This is the standing body of an optical encoder, 10,000 a year. Heights are from the motor's rear pad, angles about the shaft. Two 15 x 24 x 5 mm bearings start at 5.8 and 12 mm, with a 1.2 mm snap ring between them; they are bonded in under 24 N. A 56 mm disc turns at 19.5 mm. Below it, 24 mm from the axis at 0°, sits a light source 8 mm in diameter and 6 mm long. A 77 mm circuit board lies at 22.5 mm on three M3 screws on a 68 mm circle, and must fit one way only. A flat spring with its top at 4.38 mm takes M3 screws at (-20.9, 23.9) and (20.9, -23.9) mm; a driver must reach its other screws at (22.6, 25.7) and (-23.6, -21.9) mm past the board, which has 8 mm notches over them. The motor leaves a round room of 79 mm.

Bearings, light and board must keep their places to each other, so one A380 die casting holds all three. Its plate is 76 mm across and 3 mm thick.

A 30 mm boss carries both bearings in one straight 24.02 mm bore, cut in a single pass so that they line up; the 0.02 mm of play is for the adhesive. A groove for the snap ring sets their distance.

Two cheeks hold the light source in an 8.1 mm bore with its seat at 12 mm, so that it ends at 18 mm, 1.5 mm under the disc. Its leads leave between the cheeks.

Three posts rise to 22.5 mm at 30°, 150° and 280°; the uneven spacing allows one board position. Their drafted sides run down to the plate's underside at 5.5 mm; if they ended on its top, they would overhang its tapered rim by 0.1 mm, an undercut that would catch in the die. At the underside they reach 38.05 mm from the axis, and the room 39.5 mm. Two feet keep the plate about 1.1 mm off the spring, so it can flex. Notches 8 mm wide let the driver past.

The part in CadQuery (millimetres):

```python
"""Encoder base."""

import math
import cadquery as cq

STOCK = 0.5
LEAD_IN = 0.5
PITCH = {3: 0.5, 4: 0.7, 5: 0.8, 8: 1.25, 12: 1.75}
TETHER, TETHER_AT, TETHER_ANGLE = 0.38, 4, -75
TETHER_FOOT = 7
LEG_AT = 28.5
LEG_ENDS = (19, 14, 15, 14)                        # the flat spring's feet, on the motor and on this base in turn; the motor's two are unlike, so that the encoder fits one way only
BASE, BASE_AT, BASE_FLOOR, BASE_BOSS, NOTCH = 76, 5.5, 8.5, 30, 8  # the notches let a driver reach the screws that hold the flat spring to the motor
ENCODER_BEARING, BOND = (15, 24, 5, 17.8, 21.2, 2.38), 0.02        # 6802, and the play of its bonded seats
ENCODER_BEARINGS_AT = (5.8, 12)
SNAP_RING, SNAP_GROOVE_WIDE = (21.2, 24.7, 1.2), 1.3       # SB 24, between the outer rings
POST, POST_CIRCLE, POST_HIGH = 7, 68, 22.5
POST_ANGLES = (30, 150, 280)                       # uneven, so that the boards fit one way only
SHROUD_INSIDE, SHROUD_WALL, SHROUD_HIGH = 59, 3, 17
TRACK, TOWER, TOWER_HIGH, LED_SEAT, LED = 24, (12, 14), 18, 12, (8, 6)


def lean(depth, degrees):
    """How far a drafted wall leans over its depth."""
    return depth * math.tan(math.radians(degrees))


def polar(radius, degrees):
    return radius * math.cos(math.radians(degrees)), radius * math.sin(math.radians(degrees))


def turned_by(point, degrees):
    c, s = polar(1, degrees)
    return point[0] * c - point[1] * s, point[0] * s + point[1] * c


FEET = [turned_by((-end, LEG_AT), TETHER_ANGLE + 90 * k) for k, end in enumerate(LEG_ENDS)]
BRACKET_FEET, BASE_FEET = FEET[::2], FEET[1::2]
POSTS = [polar(POST_CIRCLE / 2, angle) for angle in POST_ANGLES]


def outward(point, length):
    """The middle of a radial slot that runs so far outward from a point."""
    angle = math.degrees(math.atan2(point[1], point[0]))
    return cq.Location((point[0], point[1], 0), (0, 0, 1), angle) * cq.Location((length / 2, 0, 0))


def revolved(points):
    """A closed outline of (radius, z) points, revolved about z."""
    return cq.Workplane("XZ").polyline(points).close().revolve(360, (0, 0, 0), (0, 1, 0))


def cone(low_radius, high_radius, low, high):
    return revolved([(0, low), (low_radius, low), (high_radius, high), (0, high)])


def tap(size, thread, deep):
    """A blind tapped hole that runs down from z = 0."""
    core = (size - PITCH[size]) / 2
    return revolved([(0, 0), (size / 2, 0), (size / 2, -thread), (core, -thread), (core, -deep), (0, -deep - lean(core, 31))])


M3_HOLE = (7.5, 9.5)
FOOT_HOLE = (6, 7)

FOOT_AT, BOSS_END = TETHER_AT + TETHER, ENCODER_BEARINGS_AT[1] + ENCODER_BEARING[2]
SEAT, LED_BORE = (ENCODER_BEARING[1] + BOND) / 2, LED[0] + 0.1
BASE_BORE = [(SEAT + 0.3, BASE_AT), (SEAT, BASE_AT + 0.3), (SEAT, BOSS_END - LEAD_IN), (SEAT + LEAD_IN, BOSS_END)]
SNAP_RING_AT = ENCODER_BEARINGS_AT[0] + ENCODER_BEARING[2]
SNAP_GROOVE_AT = SNAP_RING_AT - (SNAP_GROOVE_WIDE - SNAP_RING[2]) / 2

notched_disc = (
    cq.Sketch()
    .circle(BASE / 2)
    .push([outward(foot, 12) for foot in BRACKET_FEET])
    .slot(12, NOTCH, mode="s")
)
base = cq.Workplane("XY", origin=(0, 0, BASE_AT)).placeSketch(notched_disc).extrude(BASE_FLOOR - BASE_AT, taper=3)

# shroud, open at the notches and at the tower
shroud = (
    cq.Sketch()
    .circle(SHROUD_INSIDE / 2 + SHROUD_WALL)
    .circle(SHROUD_INSIDE / 2, mode="s")
    .push([outward(foot, 0) for foot in BRACKET_FEET])
    .rect(20, NOTCH + 3, mode="s")
    .reset()
    .push([(SHROUD_INSIDE / 2, -3)])
    .rect(14, 25, mode="s")
)
base = base.union(
    cq.Workplane("XY", origin=(0, 0, BASE_FLOOR)).placeSketch(shroud).extrude(SHROUD_HIGH - BASE_FLOOR, taper=2.2)
)

boss_foot = cq.selectors.BoxSelector(
    (-BASE_BOSS / 2 - 1, -BASE_BOSS / 2 - 1, BASE_FLOOR - 0.1),
    (BASE_BOSS / 2 + 1, BASE_BOSS / 2 + 1, BASE_FLOOR + 0.1),
    boundingbox=True,
)
base = (
    base.union(cone(BASE_BOSS / 2 + 0.3, BASE_BOSS / 2, BASE_FLOOR, BOSS_END))
    .edges(boss_foot)
    .fillet(1)
)

post = cone(POST / 2 + 0.55, POST / 2, BASE_AT, POST_HIGH + STOCK)
for x, y in POSTS:                                 # from the underside, so that they don't overhang the plate's rim
    base = base.union(post.translate((x, y, 0)))

foot_top = cone(TETHER_FOOT / 2 + 0.2, TETHER_FOOT / 2, BASE_FLOOR, BASE_FLOOR + 5)
for x, y in BASE_FEET:
    base = base.union(foot_top.translate((x, y, 0)))

# two cheeks that hold the LED; its leads leave between them
cheek_at = (TOWER[1] / 2 + 1.8) / 2
cheeks = (
    cq.Sketch()
    .push([(TRACK, -cheek_at), (TRACK, cheek_at)])
    .rect(TOWER[0], TOWER[1] / 2 - 1.8)
    .reset()
    .vertices()
    .fillet(1.2)
)
cheek_feet = cq.selectors.BoxSelector(
    (TRACK - TOWER[0] / 2 - 0.5, -TOWER[1] / 2 - 0.5, BASE_FLOOR - 0.1),
    (TRACK + TOWER[0] / 2 + 0.5, TOWER[1] / 2 + 0.5, BASE_FLOOR + 0.1),
    boundingbox=True,
)
base = (
    base.union(
        cq.Workplane("XY", origin=(0, 0, BASE_FLOOR)).placeSketch(cheeks).extrude(TOWER_HIGH - BASE_FLOOR, taper=2)
    )
    .edges(cheek_feet)
    .fillet(0.6)
)

foot = cone(TETHER_FOOT / 2 - 0.1, TETHER_FOOT / 2 + 0.1, FOOT_AT - STOCK, BASE_AT)
for x, y in BASE_FEET:
    base = base.union(foot.translate((x, y, 0)))

# the feet and the posts are faced to length
base = base.intersect(
    cq.Workplane("XY", origin=(0, 0, FOOT_AT)).rect(2 * BASE, 2 * BASE).extrude(POST_HIGH - FOOT_AT)
)

base = base.cut(revolved([(0, BASE_AT), *BASE_BORE, (0, BOSS_END)]))
base = base.cut(
    cq.Workplane("XY", origin=(0, 0, SNAP_GROOVE_AT)).circle(SNAP_RING[1] / 2).extrude(SNAP_GROOVE_WIDE)
)
base = base.cut(
    cq.Workplane("XY", origin=(TRACK, 0, LED_SEAT)).circle(LED_BORE / 2).extrude(TOWER_HIGH)
)

foot_hole = tap(3, *FOOT_HOLE).rotate((0, 0, 0), (1, 0, 0), 180)
for x, y in BASE_FEET:
    base = base.cut(foot_hole.translate((x, y, FOOT_AT)))

post_hole = tap(3, *M3_HOLE)
for x, y in POSTS:
    base = base.cut(post_hole.translate((x, y, POST_HIGH)))

result = base
```
